The user opens a small under-desk drawer by this panel, with two or three fingers and up to 50 N, and nothing may stick out at knee height. Datum is the centre line at the level of the surface the drawer slides on, which the panel must not touch: the 3 mm drawer sides have inner faces 108 mm either side, slots of 3.25 × 13.25 mm centred 15.5 and 41.5 mm up, and upper edges at 57 mm; the 3 mm drawer floor has its underside 3.5 mm up and four 20 mm tabs centred 24.75 and 74.25 mm either side. It shows, so it is to be white, and 2,000 are wanted a year.

With no projection allowed, the grip has to be an opening. I cut a slot of 74 × 14 mm with full round ends, wide enough for three fingers and snug in height. Its middle is 32 mm up, which leaves an 18 mm band above it to pull on.

The panel is 3 mm MDF, to suit the side slots. Two 13 mm tabs at each end pass through the drawer sides, so a pull bears on the edges of the slots and doesn't peel the glue. The middle of the band lies 6.5 mm above that of the upper tabs, so those two take the whole pull: with the hand at mid-band, 48 mm up, 50 × (48 − 15.5) / 26 = 62.5 N, about 31 N each, while the lower two are pressed back with about 6 N each. On a root of 13 × 3 mm, 31 N is 0.8 N/mm² of shear, which MDF bears easily. The body is 216 mm wide and reaches the sides' upper edges at 57 mm. Its lower edge is 0.5 mm clear of the sliding surface.

Four slots of 20.25 × 3.25 mm take the floor's tabs, with 2.9 mm of board below them. The laser cuts grip and slots in one set-up; paint covers the brown edges after gluing.

The model, in CadQuery:

```python
"""Drawer front."""

import cadquery as cq

T = 3
PLAY = 0.25              # a slot is this much longer and wider than its tab
LIP = 3                  # a wall runs on this far past the panel that it holds
TAB = 20
CROSS_TABS, CROSS_PITCH = 4, 49.5    # rows of tabs across the width
WIDTH = 230
INNER_W = WIDTH - 2 * T
SIDE_GAP = 1
DRAWER_H = 57
RELIEF = 0.5                         # front and back clear the base, so that only the sides run on it
END_TAB, END_PITCH = 13, 26          # two tabs at each end of front and back
GRIP_L, GRIP_H, GRIP_Z = 74, 14, 32  # hand slot, and its middle above the running edges
DRAWER_W = INNER_W - 2 * SIDE_GAP
FLOOR_W = DRAWER_W - 2 * T
UNDER_FLOOR = RELIEF + LIP
FLOOR_Z = UNDER_FLOOR + T / 2


def drawer_end(height):
    """Outline of the front or the back, up to this height above the running edges."""
    end_tabs = [
        (x, DRAWER_H / 2 + y)
        for x in (-(FLOOR_W + T) / 2, (FLOOR_W + T) / 2)
        for y in (-END_PITCH / 2, END_PITCH / 2)
    ]
    floor_slots = [((i - (CROSS_TABS - 1) / 2) * CROSS_PITCH, FLOOR_Z) for i in range(CROSS_TABS)]
    return (
        cq.Sketch()
        .push([(0, (RELIEF + height) / 2)])
        .rect(FLOOR_W, height - RELIEF)
        .reset()
        .push(end_tabs)
        .rect(T, END_TAB)
        .reset()
        .push(floor_slots)
        .rect(TAB + PLAY, T + PLAY, mode="s")
        .reset()
        .clean()
    )


front = (
    cq.Workplane("XY")
    .placeSketch(drawer_end(DRAWER_H))
    .extrude(T)
    .pushPoints([(0, GRIP_Z)])
    .slot2D(GRIP_L, GRIP_H)
    .cutThruAll()
)

result = front
```
